One jaw of a gripper is driven by a greased stainless screw with an 8 x 1 trapezoidal thread, right-handed. This is its nut. It mounts in a steel carrier 5.5 mm thick with an 11.4 mm bore and two M2.5 threads, 10 mm either side of the screw's axis on a horizontal line. The nut must settle on the screw's own line before it is fixed, so allow it about 0.2 mm of radial float. From the carrier's seating face there are 7.5 mm to a bearing plate when the jaw is at its outer stop. On the other side nothing may pass the carrier's far face, which meets its twin. The carrier overhangs 6.8 mm above the axis, a motor lies 9 mm below it, and the side walls are 14.6 mm away. Axial load is 100 N in normal grips and 290 N at worst, in either direction, at up to 900 rpm. Yearly need: 500.

A sliding thread on stainless steel wants a softer, compatible partner, so the nut is phosphor bronze, turned from bar with the flange flats milled after.

It is 11.5 mm long: 5 mm sits in the carrier, 0.5 mm short of its far face, and 6.5 mm stands outside, 1 mm clear of the bearing plate. About 9.5 full turns carry the load. At 290 N that is 290 / (9.5 x π x 7.5 x 0.5) = 2.6 MPa on the flanks.

The 11 mm body leaves 0.2 mm all round in the bore, and the 2.9 mm screw holes allow the same float. The flange takes the gripping thrust, and its two screws the reverse. It is 25 mm across to hold the screws, but a full disc would hit both the overhang and the motor, so it is cut to 13 mm between two flats, 0.3 mm under the overhang.

Both ends of the bore have a 1 mm lead-in, so the nut starts easily on the screw.

The part in CadQuery (millimetres):

```python
"""Right-hand nut. z runs outward from the end that sits in the carrier; the carrier's seating face is at z = 5."""

import math
import cadquery as cq

CLEARANCE = {2.5: 2.9, 3: 3.4}
LEAD_IN = 0.3
GAP = 37
JAW_X = GAP / 2
CROSS_FROM = 1
SCREW_LEAD = 1
NUT_BORE_D, NUT_ROOT_D, NUT_MOUTH = 7, 8.3, 1
FLANK, GROOVE_TIP = 15, 0.32
NUT_L, NUT_D, NUT_PILOT_L, NUT_FLANGE_D, NUT_FLANGE_T, NUT_FLATS, NUT_SCREW_Y = 11.5, 11, 5, 25, 3, 13, 10
NUT_X = JAW_X + CROSS_FROM


def thread_turn(root_d, crest_d, left):
    """One turn of a trapezoidal groove from z = 0, cut from crest_d to root_d."""
    depth = (crest_d - root_d) / 2 * 1.1
    wide = GROOVE_TIP / 2 + abs(depth) * math.tan(math.radians(FLANK))
    root, mouth = root_d / 2, root_d / 2 + depth
    path = cq.Wire.makeHelix(SCREW_LEAD, SCREW_LEAD, root, lefthand=left)
    return (
        cq.Workplane("XZ")
        .polyline([(root, -GROOVE_TIP / 2), (mouth, -wide), (mouth, wide), (root, GROOVE_TIP / 2)])
        .close()
        .sweep(path, isFrenet=True)
    )


def nut_phase(left):
    """Where a nut's groove crosses its +x side, so that it sits on the screw's thread."""
    return ((0 if left else SCREW_LEAD / 2) - NUT_X) % SCREW_LEAD


left = False

flange = (
    cq.Workplane("XY", origin=(0, 0, NUT_PILOT_L))
    .circle(NUT_FLANGE_D / 2)
    .pushPoints([(-NUT_SCREW_Y, 0), (NUT_SCREW_Y, 0)])
    .circle(CLEARANCE[2.5] / 2)
    .extrude(NUT_FLANGE_T)
    .intersect(cq.Workplane("XY").box(NUT_FLANGE_D + 1, NUT_FLATS, 2 * NUT_L))
)
barrel = cq.Workplane("XY").circle(NUT_D / 2).extrude(NUT_L).faces("<Z or >Z").chamfer(LEAD_IN)
bore_r = NUT_BORE_D / 2
bore = (
    cq.Workplane("XZ")
    .polyline([
        (0, 0),
        (bore_r + NUT_MOUTH, 0),
        (bore_r, NUT_MOUTH),
        (bore_r, NUT_L - NUT_MOUTH),
        (bore_r + NUT_MOUTH, NUT_L),
        (0, NUT_L),
    ])
    .close()
    .revolve(360, (0, 0, 0), (0, 1, 0))
)
nut = flange.union(barrel).cut(bore)

groove = thread_turn(NUT_ROOT_D, NUT_BORE_D, left)
for k in range(-2, math.ceil(NUT_L / SCREW_LEAD) + 1):
    nut = nut.cut(groove.translate((0, 0, nut_phase(left) + k * SCREW_LEAD)))

result = nut
```
